Background: each side arm of a wheeled stand is a thin-walled plastic tube, too thin to hold a castor's screws. A block pushed into its open end has to take them and close the tube.

Datum: the arm's outer end and its inside floor.

- Tube: 42 mm square inside, 1 mm corner radii, 4 mm floor. The block sits flush with the end.
- Castor plate: 70 × 46 × 1.5 mm, under the floor. Four M5 × 16 screws, 15 and 69 mm from the end, 16 mm either side of the centreline.
- The castor pushes up with as much as 120 N. When the stand is lifted, the screws carry only the castor.
- The stand's mass is limited, and this block isn't needed as ballast.
- Rain and wet floors are possible.
- Make 400 a year.

With no ballast wanted, the block is acetal: light, rustproof, and easy to saw, mill and tap.

It is 41.2 mm square, which leaves 0.8 mm of play in the tube, and 1 mm chamfers clear the corner radii. The length of 84 mm puts 15 mm of material beyond the screws at both ends. The hole pattern is then symmetrical, so the block can go in either end first.

Four M5 threads are tapped 14 mm deep in the underside. After the 1.5 mm plate and the 4 mm floor, a 16 mm screw reaches 10.5 mm into them, about two diameters, which suits a thread in plastic. The castor's upward push goes through the tube's floor into its side walls. The block stands 0.8 mm clear of the tube's roof and only stiffens the floor, so the threads only clamp and carry the castor when the stand is lifted.

The model, in CadQuery:

```python
"""End block. The origin is the middle of its inner end: x runs to the arm's outer end, at 84, and z up from the tube's floor, at -20.6."""

import cadquery as cq

PITCH = {3: 0.5, 4: 0.7, 5: 0.8, 6: 1}
CASTOR_HOLES = (54, 32)
TUBE = 50
ARM_WALL = 4
BLOCK_PLAY = 0.8
BLOCK = TUBE - 2 * ARM_WALL - BLOCK_PLAY
END_BLOCK_L, BLOCK_CHAMFER, BLOCK_THREAD = 84, 1, 14
SIDES = (-1, 1)

CASTOR_BOLTS = [(x * CASTOR_HOLES[0] / 2, y * CASTOR_HOLES[1] / 2) for x in SIDES for y in SIDES]


def tapped(points, d, depth, pitch=None):
    """A blind thread, and the tap drill's run-out beyond it."""
    pitch = pitch or PITCH[d]
    face = cq.Workplane("XY", origin=(0, 0, -BLOCK / 2)).pushPoints(points)
    thread = face.circle(d / 2).extrude(depth)
    drill = face.circle(round(d - pitch, 1) / 2).extrude(depth + 3 * pitch)
    return thread.union(drill)


def castor_holes(length):
    return [(length - END_BLOCK_L / 2 + x, y) for x, y in CASTOR_BOLTS]


length = END_BLOCK_L
d = 5
threads = castor_holes(END_BLOCK_L)

block = (
    cq.Workplane("XY")
    .box(length, BLOCK, BLOCK, centered=(False, True, True))
    .edges("#Z")
    .chamfer(BLOCK_CHAMFER)
    .cut(tapped(threads, d, BLOCK_THREAD))
)

result = block
```
